The zinc lever of a drive tray turns on this pin, which must stay in for life and goes in from above. Heights count from the lever's middle: a plastic knuckle with a 3.15 mm bore lies between +10.05 and -10.05 mm, open in the middle for a torsion spring of 3.6 mm inside diameter. The upper ear ends at +12.7 mm and has a 3.1 mm hole, opened to 3.6 mm at the top; the lower ear runs from -10.23 to -12.7 mm with a 2.5 mm hole. The bay leaves room up to +14.3 and down to -13.7 mm. A shock pulls on the pin with 112 N. Yearly need: 200,000.

A loose pin would need a clip, and there is only 1 mm below the lever for one. So this is a shoulder rivet: 3 mm in diameter through the upper ear and the knuckle, then a 2.4 mm tail through the lower ear.

The tail's end is hollow, 1.7 mm in bore, and is rolled out to a 3.4 mm flange 0.4 mm thick. That clinches the lower ear against the shoulder, so the pin turns with the lever and runs in the plastic, and the clinch cannot squeeze the knuckle. The 3.8 mm head just covers the upper hole and stops 0.9 mm below the bay's roof.

If one end took the whole 112 N, shear would be 16 MPa in the 3 mm shank or 25 MPa in the solid part of the tail. Soft steel C10C, cold headed and zinc plated, is strong enough and rolls over without splitting.

CAD program (OpenSCAD, mm):

```openscad
// Pivot pin. Shoulder rivet: its hollow tail leads it in, and clinches the lever's lower ear against the shoulder.

$fn = 96;

FACE_Z = 12.7;
PIN_D = 3;
PIN_HEAD = 3.8;
PIN_HEAD_H = 0.7;
PIN_HEAD_R = 0.4;
PIN_TAIL = 2.4;
PIN_HOLLOW = 1.7;
LEVER_WALL = 2.6;
EAR_Z = FACE_Z - LEVER_WALL;

LIP_H = 0.4;
LIP_R = 0.2;

// Quarter circle about c, counterclockwise from angle a
function quarter(c, r, a) =
    let (n = $fn / 4)
    [for (i = [0 : n]) c + r * [cos(a + 90 * i / n), sin(a + 90 * i / n)]];

rotate_extrude()
    polygon(concat(
        [
            [0, 0.6 - FACE_Z],
            [PIN_HOLLOW / 2, 0.6 - FACE_Z]
        ],
        quarter([PIN_HOLLOW / 2 + LIP_R, -FACE_Z - LIP_H + LIP_R], LIP_R, 180),
        quarter([PIN_HOLLOW - LIP_R, -FACE_Z - LIP_H + LIP_R], LIP_R, 270),
        [
            [PIN_HOLLOW, -FACE_Z],
            [PIN_TAIL / 2, -FACE_Z],
            [PIN_TAIL / 2, -EAR_Z - 0.12],
            [PIN_D / 2, -EAR_Z - 0.12],
            [PIN_D / 2, FACE_Z],
            [PIN_HEAD / 2, FACE_Z]
        ],
        quarter([PIN_HEAD / 2 - PIN_HEAD_R, FACE_Z + PIN_HEAD_H - PIN_HEAD_R], PIN_HEAD_R, 0),
        [[0, FACE_Z + PIN_HEAD_H]]
    ));
```
